Under a drone's belly, a 6 kg sensor hangs on four rubber mounts of 25 mm diameter, with M4 screws at (±75, ±50) mm from the centre. This part carries those mounts and passes their load to the frame, which offers M4 threads at (±97, ±55) mm. A hollow connector housing also fastens to it in the middle: its round rim is 78 mm inside and 84 mm outside, and its M2.5 screws sit at ±50 mm across. Manoeuvres reach 2 g, and the sensor may pull 60 N sideways. The part lies flat against the belly, which has 9 mm holes for the heads of the mounts' screws, and sees rain and grit. Sixty a year.

Each rubber mount sits only 23 mm from a frame bolt, so the load has a short way to go and a flat sheet will do. At 2 g a mount pulls with 6 x 9.81 x 2 / 4 = 29 N, which bends the corner with 0.67 N m. Through the mount's hole 23.5 mm of width is left. In 2.5 mm sheet that gives 27 MPa. If the bolts don't hold the corners level, the 10 mm border between the mounts takes the same moment, at 64 MPa. Both are far below what 7075 stands.

The plate is 210 x 128 mm. Only what works is kept: four corner pads, a 10 mm border, a 10 mm cross and a ring from 74 to 88 mm that backs the connector housing's rim all the way round. The cross carries the housing's two tapped holes. Everything between is cut out to save mass.

Laser cutting makes the whole outline in one pass. The two M2.5 holes are drilled and tapped afterwards, and the plate is deburred and anodised.

The part in OpenSCAD (millimetres):

```openscad
// Payload plate.

$fn = 96;

CLEAR_4 = 4.5;
PAYLOAD_PLATE = [210, 128];
PAYLOAD_T = 2.5;
PAYLOAD_BOLT = [97, 55];
PAYLOAD_BAR = 10;        // its bars
PAYLOAD_PAD = [60, 36];  // the inner corner of a rubber mount's pad
PAYLOAD_RING = [74, 88]; // the ring over the connector housing's rim
DAMPER_AT = [75, 50];
PLUG_CONE_SCREW = 50;

// A place and its three mirror images.
function four(p) = [[-p.x, -p.y], [p.x, -p.y], [p.x, p.y], [-p.x, p.y]];

function pair(x, other = 0) = [[-x, other], [x, other]];

CONE_SCREWS = pair(PLUG_CONE_SCREW);

module bores(d, places) {
    for (p = places)
        translate(p) circle(d = d);
}

module rounded(size, corner) {
    offset(r = corner)
        square([size.x - 2 * corner, size.y - 2 * corner], center = true);
}

module windows(corner = 4) {
    offset(r = corner) offset(delta = -corner)
        difference() {
            // inner corners at the pads
            offset(r = -corner) offset(delta = corner) {
                square([PAYLOAD_PLATE.x - 2 * PAYLOAD_BAR, 2 * PAYLOAD_PAD.y], center = true);
                square([2 * PAYLOAD_PAD.x, PAYLOAD_PLATE.y - 2 * PAYLOAD_BAR], center = true);
            }
            circle(d = PAYLOAD_RING[1], $fn = 192);
            for (a = [0, 90])
                rotate(a) square([PAYLOAD_PLATE.x, PAYLOAD_BAR], center = true);
        }
}

linear_extrude(PAYLOAD_T)
    difference() {
        rounded(PAYLOAD_PLATE, 6);
        windows();
        bores(CLEAR_4, concat(four(PAYLOAD_BOLT), four(DAMPER_AT)));
        bores(2.5, CONE_SCREWS);
        circle(d = PAYLOAD_RING[0], $fn = 192);
    }
```
